- Closes the underside of a telescopic fork's base and carries its drive, which is raised into place on it from below.
- Datum: middle of the top face; x right, y forward.
- Walls above: centred on x ±80, outer faces at ±86. M5 threads at y 0, ±95, ±190. The left one has 6 mm dowels at y ±140.
- Gear housing above, centred on x −14: M6 threads at y 82.1/106.1/162.1/186.1, 6 mm dowels at 94.1/174.1.
- Small units above, on M4: x −32, y −193/−117; x ±13, y −180; x 52, y −85.
- Feet begin at y ±215. The crane's carriage is 15 mm below the top face.
- Load through the housing: 600 N along y, 84 mm above the plate, and in an overrun 300 N more the same way, 98 mm above it.
- The product's mass is tight. 120 a year.

The plate has to bring the drive back to the same place each time it is refitted. Two pairs of dowels do that. In each pair the front dowel stands in a reamed hole and the rear one in a slot 7 × 6.03 mm, so their spacing may be off by 0.5 mm without jamming.

I choose 8 mm aluminium, laser cut to 172 × 429 mm, then drilled, with the slots milled. At 590 cm³ it weighs 1.6 kg, where steel would weigh 4.6 kg. The length leaves 0.5 mm to each foot.

At worst the housing is tipped with 600 N × 84 mm + 300 N × 98 mm = 80 N m. Shared over four M6 screws, that is under 450 N on the worst one. All wall and housing screws are countersunk from below, so nothing stands out toward the carriage, 7 mm away. The small units screw into threads cut through the plate.

The model, in CadQuery:

```python
"""Floor plate. Closes the base between the feet and carries the drive; two dowels in the left wall locate it.

The origin is the middle of the underside, so the brief's datum, the top face, lies at z = 8.
"""

import math
import cadquery as cq

LENGTH = 600  # base and middle slide
HOME = -30
BODY_W = 172
WALL_T = 12
WALL_X = BODY_W / 2 - WALL_T / 2
FLOOR_T, FLOOR_L, FLOOR_SCREW_YS, FLOOR_DOWEL_YS = 8, 429, (110, 205, 300, 395, 490), (160, 440)
SERVICE_Y = 150
MODULE = 2
PITCH = math.pi * MODULE
RACK_Y = 54
DRIVE_Y = RACK_Y + 60.5 * PITCH
HOUSING_X = -4
HOUSING_W = 20
HOUSING_SCREW_YS, HOUSING_DOWEL_Y = (-52, -28, 28, 52), 40
PHOTOCELL_Y = SERVICE_Y + HOME
PHOTOCELL_PITCH = 26
JUNCTION_AT, JUNCTION_PITCH, EARTH_AT = (-32, 107), 76, (52, 215)
METRIC = {5: (5.5, 11.2), 6: (6.6, 13.44)}  # clearance and countersink diameters
MOUTH = 0.4  # lead-in chamfer of tapped and reamed holes
DOWEL_SLOT = (1, 0.03)  # of two dowels in line, one stands in a slot that is so much longer and wider than it


def slot_for(dowel_d):
    """Length and width of a dowel's slot."""
    return [dowel_d + more for more in DOWEL_SLOT]


def both(half):
    return (-half, half)


FLOOR_Y, HOUSING_MID_X = LENGTH / 2, HOUSING_X - HOUSING_W / 2
JUNCTION_SCREWS = [(JUNCTION_AT[0], JUNCTION_AT[1] + JUNCTION_PITCH * k) for k in (0, 1)]
PHOTOCELL_SCREWS = [(x, PHOTOCELL_Y) for x in both(PHOTOCELL_PITCH / 2)]
FLOOR_SLOTS, FLOOR_DOWELS = zip(
    [(HOUSING_MID_X, DRIVE_Y + y - FLOOR_Y) for y in both(HOUSING_DOWEL_Y)],
    [(-WALL_X, y - FLOOR_Y) for y in FLOOR_DOWEL_YS],
)

# Plate with the dowel slots
floor = (
    cq.Workplane("XY")
    .box(BODY_W, FLOOR_L, FLOOR_T, centered=(True, True, False))
    .pushPoints(FLOOR_SLOTS)
    .slot2D(*slot_for(6), angle=90)
    .cutBlind(FLOOR_T)
    .faces(">Z")
    .edges("not(<X or >X or <Y or >Y)")
    .chamfer(MOUTH)
)

# Reamed dowel holes, from the top
floor = (
    floor.faces(">Z")
    .workplane(origin=(0, 0, 0))
    .pushPoints(FLOOR_DOWELS)
    .cskHole(6, 6 + 2 * MOUTH, 90)
)

# Countersunk and tapped holes, from the underside, where the workplane's y runs towards -Y
floor = (
    floor.faces("<Z")
    .workplane(origin=(0, 0, 0))
    .pushPoints([(x, FLOOR_Y - y) for x in both(WALL_X) for y in FLOOR_SCREW_YS])
    .cskHole(*METRIC[5], 90)
    .pushPoints([(HOUSING_MID_X, FLOOR_Y - DRIVE_Y - y) for y in HOUSING_SCREW_YS])
    .cskHole(*METRIC[6], 90)
    .pushPoints([(x, FLOOR_Y - y) for x, y in (*JUNCTION_SCREWS, *PHOTOCELL_SCREWS, EARTH_AT)])
    .cskHole(4, 4 + 2 * MOUTH, 90)
)

result = floor
```
